Under the belly of a robotic mower, this part closes the battery bay against a hose and against grass and stones that scrape past. From the bay's middle, x toward the tail, the flat housing floor has pilot holes for 3.5 mm screws at (-58.5, ±26), (-34, ±62), (6, ±77.5) and (38.5, ±32) mm. A foam ring 3 mm thick and 6 mm wide lies round a polygon with corners at (-48, ±40), (-8, ±67), (8, ±67) and (28, ±55), and seals when pressed to 2 mm. Two screw heads at (0, ±60) stand 4.1 mm below the floor. Nothing may hang more than 10 mm below it. Owners remove the part for a new battery; 20,000 are made a year.

The seal must come out right whoever tightens the screws, so the cover has a hard stop: a rim about 3 mm wide seats on the housing floor, and a recess 2 mm deep inside it sets the foam's squeeze. The eight given screws stand 43 to 64 mm apart, each in a round ear 10 mm wide, outside the seal, so their holes need no sealing.

PP with 30 % glass is stiff enough for these spans, takes up no water and costs little. The cover is 4.2 mm high at its rim and 2.2 mm thick over the recess.

The two screw heads would touch a flat cover. Making all of it deeper would cost ground clearance, so two shallow domes rise 2.4 mm over them. Their sloping sides let roots and stones slide off. The lowest point lies 6.6 mm under the floor, or about 7 mm at the cover's own screw heads.

It is injection moulded, parted at its seat, with 2 degrees of draft, and half a degree in the screw holes.

CAD program (build123d, mm):

```python
"""Battery cover. Its rim seats on the housing floor, and sets the foam's squeeze.
The bay's middle is at x = 50, and the floor at z = 52, with z up."""

import math
from build123d import *

SIDES = (-1, 1)
BAY_Z = 52
PACK_X = 50
FOAM_FITTED = 2
GASKET_WINDOW, GASKET_W = [(2, 40, 4), (42, 67, 4), (58, 67, 4), (78, 55, 4)], 6
BATTERY_SCREWS = [(-8.5, 26), (16, 62), (56, 77.5), (88.5, 32)]
BATTERY_COVER_T = 4.2
BRACKET_Y = 60


def both(half):
    """A closed outline from its half on +y, anticlockwise."""
    return [(p[0], -p[1], *p[2:]) for p in half] + [p for p in half[::-1] if p[1]]


def pairs(spots):
    return [(p[0], side * p[1], *p[2:]) for p in spots for side in SIDES]


def lean(height, draft):
    return abs(height) * math.tan(math.radians(draft))


def outline(corners, inset=0, place=lambda u, v: (u, v, 0)):
    """A wire through corners (u, v, radius), set in by inset."""
    points = [Vector(*c[:2]) for c in corners]
    hand = math.copysign(1, sum(a.cross(b).Z for a, b in zip(points, points[1:] + points[:1])))
    runs = []
    for k, p in enumerate(points):
        a, b = (p - points[k - 1]).normalized(), (points[(k + 1) % len(points)] - p).normalized()
        turn = math.atan2(a.cross(b).Z, a.dot(b))
        p = p + Vector(0, 0, hand).cross(a + b) * (inset / (1 + a.dot(b)))
        r = corners[k][2] and max(corners[k][2] - inset * hand * math.copysign(1, turn), 0.3)
        back = r * math.tan(abs(turn) / 2)
        runs.append([p - a * back, p + (b - a).normalized() * (r / math.cos(turn / 2) - r), p + b * back] if r else [p])
    runs, edges = [[Vector(place(p.X, p.Y)) for p in run] for run in runs], []
    for run, ahead in zip(runs, runs[1:] + runs[:1]):
        if len(run) > 1:
            edges.append(Edge.make_three_point_arc(*run))
        edges.append(Edge.make_line(run[-1], ahead[0]))
    return Wire(edges)


def stack(corners, levels):
    """One outline at levels (z, inset), joined by ruled faces."""
    return Solid.make_loft([outline(corners, inset, lambda u, v: (u, v, z)) for z, inset in levels], ruled=True)


def prism(corners, z0, z1, draft=1, inset=0):
    """The outline at z0, narrowing toward z1 by the draft."""
    if not draft:
        return Solid.extrude(Face(outline(corners, inset, lambda u, v: (u, v, z0))), (0, 0, z1 - z0))
    return stack(corners, [(z0, inset), (z1, inset + lean(z1 - z0, draft))])


def spun(profile):
    """A profile (r, z) or (r, z, corner radius), turned about z."""
    return Solid.revolve(Face(outline([(*p, 0)[:3] for p in profile], 0, lambda u, v: (u, 0, v))), 360, Axis.Z)


def peg(d, z0, z1, draft=1):
    """A round of diameter d at z0, narrowing toward z1 by the draft."""
    return spun([(0, z0), (d / 2, z0), (d / 2 - lean(z1 - z0, draft), z1), (0, z1)])


def at(spots, shape):
    return [Pos(*spot) * shape for spot in spots]


low, screws = BAY_Z - BATTERY_COVER_T, pairs([(PACK_X, BRACKET_Y)])
with BuildPart() as cover:
    add(prism(both(GASKET_WINDOW), BAY_Z, low, 2, -GASKET_W - 3.5))
    add(at(pairs(BATTERY_SCREWS), peg(10, BAY_Z, low, 2)))
    add(at(screws, peg(15, low + 0.5, low - 2.4, 25)))  # domes over the two screw heads
    add(prism(both(GASKET_WINDOW), BAY_Z + 1, BAY_Z - FOAM_FITTED, 2, -GASKET_W - 0.6), mode=Mode.SUBTRACT)
    add(at(screws, peg(10.5, BAY_Z - 1, low - 0.3, 20)), mode=Mode.SUBTRACT)
    add(at(pairs(BATTERY_SCREWS), peg(4, BAY_Z + 1, low - 1, 0.5)), mode=Mode.SUBTRACT)

result = cover.part
```
